Please design the body of a 100 mm self-centring four-jaw chuck, 500 a year. Heights are from its back face, angles from jaw 1.

- Flange: 71.99 mm spigot, 3 high; three M8 bolts reach 10 mm in, on an 84 circle at -15, 105 and 225 degrees.
- Scroll: bore 40, outside 71.2, front face at 39.9.
- Two pinions at 135 and 315 degrees, axes at 17: journals 21.94 mm from radius 38 to 48.5, pilots 7.94 from radius 14.5.
- A 4 mm pin with M5 head, 28 long, holds each pinion: parallel to the chuck's axis, 43 mm out along the pinion's axis and 10.1 beside it.
- Cover: seats at 10.5, three M4 on a 32 circle from 45 degrees; its rim is 71.8 across, from 3.5 to 6.
- Jaws, 90 degrees apart: 14.94 wide, tooth tips at 37, side grooves from 43.5 to 52 leaving an 8 mm web.

Screws are driven through the middle, with 8.5 mm heads on a 9 mm square. Each jaw grips with 2 kN.

Iron slides well against greased steel and casts cheaply, so this is a sand casting, turned and milled on its working faces.

A central hub, 39.97 mm across, carries the scroll with 0.03 mm play. Its 22 mm bore lets the four screw heads through. Around it a 71.5 mm cavity ends at 40 mm, leaving a 15 mm front plate. Two crossing slots, 15 wide, start at 34.5, so they cut through that plate and the jaws' teeth reach the scroll.

In each slot, two ribs 8.44 mm thick fill the jaws' 8.5 mm grooves and take the tilting load. Their chamfered edges lead the jaws in.

Each pinion is held at both ends, in a 22 mm bore in the rim and an 8 mm bore in the hub, because a pinion held only in the rim would tilt under the key. One to four dots in the slot floors tell the user which jaw goes where. The wall between the M8 threads and the cavity is 2.25 mm.

The model, in CadQuery:

```python
"""Chuck body."""

from math import atan, cos, degrees, hypot, radians, sin, tan
import cadquery as cq

EDGE = 0.5  # broken edges and lead-ins
BREAK = 0.3  # milled edges that a hand meets
PITCH = {4: 0.7, 5: 0.8, 8: 1.25}
DRILL_POINT = tan(radians(20))  # height of a 140 degree point for each mm of radius
CHUCK_D, CHUCK_L, CHUCK_BORE, CHUCK_CHAMFER = 100, 55, 22, 1
REGISTER_D = 72
CHUCK_BOLT_R, CHUCK_BOLT_ANGLE, CHUCK_BOLT_DEPTH = 42, -15, 14
HUB_D, HUB_Z, CAVITY_D, CAVITY_Z, RECESS_L = 40, 10.5, 71.5, 40, 6.5
SLOT_Z, RIB_GAP = 34.5, 8.6
PLAY = 0.06  # running fits
SCROLL_PLAY = 0.03
MARK_D, MARK_DEPTH, MARK_PITCH = 2, 0.3, 3  # one to four dots match each jaw to its slot
COVER_SCREW_R = 16
COVER_SCREW_ANGLE = 45
PINION_Z, PINION_ANGLES = 17, (135, 315)
PINION_D = 22
PINION_PILOT_D = 8
PINION_SINK_D, PINION_PILOT_SINK_D, PINION_SINK_ANGLE = 24, 9.2, 60  # lead-ins of its bores in the rim and in the hub
PINION_GROOVE_R = 43
PIN_L = 28
PIN_OFFSET = 10.1
JAW_W = 15
JAW_GROOVE_Z = 6.5
JAW_GROOVE_W = 8.5
JAW_Z = 37
RIB_Z = (JAW_Z + JAW_GROOVE_Z + PLAY / 2, JAW_Z + JAW_GROOVE_Z + JAW_GROOVE_W - PLAY / 2)


def polar(r, angle):
    return r * cos(radians(angle)), r * sin(radians(angle))


def circle_of(r, count, start=0):
    return [polar(r, start + k * 360 / count) for k in range(count)]


CHUCK_BOLTS = circle_of(CHUCK_BOLT_R, 3, CHUCK_BOLT_ANGLE)
COVER_SCREWS = circle_of(COVER_SCREW_R, 3, COVER_SCREW_ANGLE)
PINS = [polar(hypot(PINION_GROOVE_R, PIN_OFFSET), a + degrees(atan(PIN_OFFSET / PINION_GROOVE_R))) for a in PINION_ANGLES]
SLOT_MARKS = [polar(CHUCK_D / 2 - (k + 1) * MARK_PITCH, 90 * slot) for slot in range(4) for k in range(slot + 1)]
TAPPED = {"cover": 9, "pin": 8}  # depths of thread


def chamfered(*corners):
    """A half section from corners (r, z) or (r, z, chamfer)."""
    points = []
    for k, corner in enumerate(corners):
        if len(corner) == 2:
            points.append(corner)
            continue
        r, z, size = corner
        for other in (corners[k - 1], corners[(k + 1) % len(corners)]):
            share = size / hypot(other[0] - r, other[1] - z)
            points.append((r + (other[0] - r) * share, z + (other[1] - z) * share))
    return points


CHUCK_BODY = chamfered(
    (REGISTER_D / 2, 0, EDGE), (CHUCK_D / 2, 0, EDGE), (CHUCK_D / 2, CHUCK_L, CHUCK_CHAMFER), (CHUCK_BORE / 2, CHUCK_L, EDGE), (CHUCK_BORE / 2, HUB_Z),
    ((HUB_D - SCROLL_PLAY) / 2, HUB_Z, EDGE), ((HUB_D - SCROLL_PLAY) / 2, CAVITY_Z), (CAVITY_D / 2, CAVITY_Z), (CAVITY_D / 2, RECESS_L), (REGISTER_D / 2, RECESS_L))
HALF_SLOT = chamfered(
    (JAW_W / 2, SLOT_Z), (JAW_W / 2, RIB_Z[0]), (RIB_GAP / 2, RIB_Z[0], EDGE),
    (RIB_GAP / 2, RIB_Z[1], EDGE), (JAW_W / 2, RIB_Z[1]), (JAW_W / 2, SLOT_Z + CHUCK_L))


def turned(points):
    return cq.Workplane("XZ").polyline(points).close().revolve()


def drilled(d, depth):
    """A blind hole down from the origin, with the drill's point."""
    return turned([(0, 0), (d / 2, 0), (d / 2, -depth), (0, -depth - d / 2 * DRILL_POINT)])


def tapped(d, depth):
    """A blind thread down from the origin, drilled three pitches deeper."""
    core, floor = (d - PITCH[d]) / 2, depth + 3 * PITCH[d]
    return turned([(0, 0), (d / 2, 0), (d / 2, -depth), (core, -depth), (core, -floor), (0, -floor - core * DRILL_POINT)])


def at(hole, points, z, flipped=False):
    """Copies of a hole on the level z; flipped ones look toward -z."""
    if flipped:
        hole = hole.rotate((0, 0, 0), (1, 0, 0), 180)
    return cq.Workplane("XY", origin=(0, 0, z)).pushPoints(points).eachpoint(lambda loc: hole.val().moved(loc), True)


def radial(angle, r, z):
    """A workplane whose z points away from the axis, and whose x lies along it."""
    return cq.Workplane(cq.Plane(origin=(*polar(r, angle), z), xDir=(0, 0, 1), normal=(*polar(1, angle), 0)))


body = turned(CHUCK_BODY)

# Two crossing jaw slots, each with a pair of guide ribs, whose chamfers lead the jaws' pointed ends in
slot = HALF_SLOT + [(-x, z) for x, z in reversed(HALF_SLOT)]
for plane in ("XZ", "YZ"):
    body = body.cut(cq.Workplane(plane).polyline(slot).close().extrude(CHUCK_D, both=True))

# The slots' edges are broken; round their mouths in the rim that is cut but not drawn
body = body.faces(">Z").edges("|X or |Y").chamfer(BREAK)
body = body.cut(at(drilled(MARK_D, MARK_DEPTH), SLOT_MARKS, SLOT_Z))

# Each pinion runs in the rim and in the hub
for r, d, sink in ((CHUCK_D / 2, PINION_D, PINION_SINK_D), (HUB_D / 2, PINION_PILOT_D, PINION_PILOT_SINK_D)):
    for a in PINION_ANGLES:
        body = body.copyWorkplane(radial(a, r, PINION_Z)).cskHole(d, sink, PINION_SINK_ANGLE, depth=HUB_D / 2)

body = (
    body
    .cut(at(tapped(5, TAPPED["pin"]), PINS, 0, True))
    .cut(at(drilled(5 - PITCH[5], PIN_L + 2), PINS, 0, True))
    .cut(at(tapped(8, CHUCK_BOLT_DEPTH), CHUCK_BOLTS, 0, True))
    .cut(at(tapped(4, TAPPED["cover"]), COVER_SCREWS, HUB_Z, True))
)

result = body
```
